A drone's tether must swing freely in two directions under the belly. This small piece joins the aircraft's fork to the tether's fork; 150 a year.

- Upper fork: 5 mm gap, 10 mm wide, with an M3 screw running fore and aft as its pin. Its end is rounded to 5 mm about the pin.
- Lower fork: the same sizes, with a 3 mm spring pin at right angles to the upper one.
- Swing: 90° sideways on the upper pin and 75° fore and aft on the lower one.
- The forks must not touch anywhere in that range. The pins should be as close as this allows, to keep the pull near the aircraft.
- Load: a snatch of 20 N along the tether.
- Outdoors, with dust. No lubrication.

Two eyes at right angles, in one piece, do this with no further parts. The fork ends have 5 mm radii, and they turn past the piece's shoulders, which lie midway between the pins, where its two halves meet. Pins 10 mm apart would make them rub there. I set the pins 11 mm apart, which leaves 0.5 mm at each shoulder; the forks stay further than that from each other.

Each eye is 4.4 mm thick in its 5 mm gap. The 0.3 mm at each side lets dust fall through. The 3.4 mm holes turn loosely on the 3 mm pins.

Each eye has (9 − 3.4) × 4.4 = 25 mm² beside its hole, or 0.8 MPa at 20 N. Where the two halves cross, 4.4 × 4.4 mm remains, and a straight pull makes 1.0 MPa. With the tether 75° fore or aft the upper eye also bends beside its hole: 19 N × 11 mm over 18 mm³ gives 12 MPa. Sintered PA12 stands roughly 40 MPa and runs dry on steel. The upper screw is threaded along its whole length and wears its eye faster than the smooth lower pin does, so that hole is the one to check for wear. The piece is printed lying flat, so that the pull runs along the layers.

The part in CadQuery (millimetres):

```python
"""Knuckle, drawn upside down: the upper pin's axis is at z = 0, and the lower one's at z = 11.
Two eyes at right angles: the upper swings sideways in the aircraft's fork, and the tether's fork swings fore and aft on the lower."""

import cadquery as cq

KNUCKLE_L, EYE_D, EYE_T, EYE_HOLE = 11, 9, 4.4, 3.4

r, half = EYE_D / 2, EYE_T / 2

upper = (
    cq.Workplane("XZ")
    .moveTo(-r, KNUCKLE_L / 2)
    .lineTo(-r, 0)
    .threePointArc((0, -r), (r, 0))
    .lineTo(r, KNUCKLE_L / 2)
    .close()
    .moveTo(0, 0)
    .circle(EYE_HOLE / 2)
    .extrude(half, both=True)
)
lower = (
    cq.Workplane("YZ")
    .moveTo(-r, KNUCKLE_L / 2)
    .lineTo(-r, KNUCKLE_L)
    .threePointArc((0, KNUCKLE_L + r), (r, KNUCKLE_L))
    .lineTo(r, KNUCKLE_L / 2)
    .close()
    .moveTo(0, KNUCKLE_L)
    .circle(EYE_HOLE / 2)
    .extrude(half, both=True)
)
knuckle = upper.union(lower)

result = knuckle
```
